A lit push button for an organ's front panels needs a cap that glows from a lamp on the board below. Taking the panel's outer face as z = 0, the panel is 1.2 mm thick with a 10 mm round hole, and a switch plunger 3.5 mm in diameter ends in the middle of the hole at z = 0. The switch body's top is at z −8.4. The plunger moves 0.3 mm under 1.6 N and returns by itself. The cap has to stay on without glue, must not rub on the panel, and must not come out through the hole if a player picks at it. There are eight in each instrument, 4,800 a year.

The cap must pass light and grip a plain round plunger, so it is injection moulded in translucent polycarbonate.

It is 9 mm in diameter, which leaves 0.5 mm all round in the hole, and stands 2 mm above the panel, well over the 0.3 mm stroke. The sides taper by 1° for the mould, and the top edge is rounded to 0.8 mm for the finger.

Below the panel the cap widens to a 12 mm flange, too large for the hole, so it cannot be picked out. The flange hangs 0.8 mm under the sheet and does not touch it in normal use. The cap is therefore fitted from behind, before the board goes onto the panel.

The bore clears the plunger by 0.1 mm all round, and three small ribs crush onto it. They begin 0.6 mm inside the mouth, so the plunger finds its way in first. The bore ends at z = 0, where the plunger seats under a 2 mm roof.

The part in CadQuery (millimetres):

```python
"""Button. Translucent, for a lamp under it. It is pushed on the plunger, whose end is level with the panel's face, and its flange hangs clear of the panel."""

import cadquery as cq

T = 1.2
BUTTON_D = 9
BUTTON_HEIGHT = 2
BUTTON_PLAY = 0.8
PLUNGER_D = 3.5
GRIP = 0.1  # interference of what is pushed on


def ribbed_bore(diameter, depth):
    """The room in a push-on cap: it clears the shaft, which three crush ribs grip from just inside the mouth to the end."""
    rib = 0.5
    bore = cq.Workplane("XY").circle(diameter / 2 + GRIP).extrude(depth, taper=0.5)
    ribs = (
        cq.Workplane("XY", origin=(0, 0, 0.6))
        .polarArray(diameter / 2 - GRIP / 2 + rib, 0, 360, 3)
        .circle(rib)
        .extrude(depth)
    )
    return bore.cut(ribs)


flange_top, flange_t = -T - BUTTON_PLAY, 1.5
flange = (
    cq.Workplane("XY", origin=(0, 0, flange_top))
    .circle(BUTTON_D / 2 + 1.5)
    .extrude(-flange_t)
)
button = (
    cq.Workplane("XY", origin=(0, 0, flange_top))
    .circle(BUTTON_D / 2)
    .extrude(BUTTON_HEIGHT - flange_top, taper=1)
    .union(flange)
    .faces(">Z")
    .edges()
    .fillet(0.8)
)
bore = ribbed_bore(PLUNGER_D, flange_t - flange_top)

result = button.cut(bore.translate((0, 0, flange_top - flange_t)))
```
